A magnet rotor needs a place at each end where metal can be drilled away for balance. The same piece closes the end of the magnets and gives their glass bandage something to lie on.

Measured from the end of the core outward: the bandage reaches 4 mm past the core and is 59.4 mm inside. The shaft's seat is 24.96 mm in diameter and 6 mm long. The magnets stand on a 52 mm core and reach 59.4 mm across.

The piece turns at 2,000 rpm and may run 100 K above room temperature. It must stay tight on the steel shaft, and must not lead the magnets' flux round their ends. Two per motor, 12,000 a year.

Steel would short the flux at the magnets' ends, so I take aluminium 6061-T6, turned and bored from tube in one chucking.

The outside is 59.4 mm, level with the magnets, so the bandage runs straight on. At 6 mm wide the ring fills the shaft's seat and leaves 2 mm beyond the bandage. A 6 mm hole drilled 4 mm deep at 22 mm radius removes 0.3 g, a correction of about 7 g mm.

Heat decides the fit. Aluminium outgrows steel by about 0.03 mm over this bore at 100 K. The bore is 24.89 mm, an interference of 0.07 mm, so 0.04 mm is left when hot. Chamfers of 0.5 mm lead the ring on.

The model, in CadQuery:

```python
"""Balancing ring."""

import cadquery as cq

RING_FIT = 0.07  # of the aluminium rings, which stay tight 100 K hotter
SLIP = 0.04  # play of glued and clamped seats
LEAD_IN = 0.5
CORE_BORE = 25
ROTOR_D = 60
BANDAGE_T = 0.3
RING_W = 6
MAGNET_D = ROTOR_D - 2 * BANDAGE_T
CORE_SEAT_D = CORE_BORE - SLIP
RING_BORE = CORE_SEAT_D - RING_FIT

result = (
    cq.Workplane("XY")
    .circle(MAGNET_D / 2)
    .circle(RING_BORE / 2)
    .extrude(RING_W)
    .faces("<Z or >Z")
    .edges()
    .chamfer(LEAD_IN)
)
```
